When an ironing board folds, its painted outer legs come to rest across the steel axle of the inner pair, and something has to cushion them. The axle is 7.94 mm thick. Measured along it from the board's centre line, the free stretch runs from the inner leg at 33.5 mm to a plastic slide at 60.8 mm; the outer leg, a 19.05 mm tube, lands at 45 mm. The part also keeps leg and slide apart while the axle turns. The landing leg's axis may lie up to 20 mm from the axle's. Loads are light knocks each time the board is put away. There is one on each side, so 400,000 a year.

Plain PA6 tube, sawn to length, does this without a mould: it is tough, kind to paint and runs dry on steel.

I take 14.287 mm tube with an 8.4 mm bore. The wall of nearly 3 mm keeps the leg well off the axle, and the leg's axis comes to rest 16.7 mm from the axle's, inside the limit. The bore leaves almost 0.5 mm on the axle, so the sleeve turns freely and the knocks need not all land on one place.

The length is 26.9 mm, which fills the stretch between leg and slide except for 0.4 mm of play. That is enough to locate both without pinching them.

The model, in OpenSCAD:

```openscad
// Sleeve, along x about its own middle, which sits about 47.4 mm from the board's centre line.

$fn = 96;

leg_d = 19.05;
inner_x = 24;
sleeve_d = 14.287;
sleeve_bore = 8.4;
play = 0.4;
rail_x = 72;
rail_t = 0.76;
slide_w = 10;
web_x = rail_x - rail_t;
slide_x = web_x - play;
sleeve_l = slide_x - slide_w - inner_x - leg_d / 2 - play;

eps = 0.01;

module sleeve() {
    rotate([0, 90, 0])
        difference() {
            cylinder(d = sleeve_d, h = sleeve_l, center = true);
            cylinder(d = sleeve_bore, h = sleeve_l + 2 * eps, center = true);
        }
}

sleeve();
```
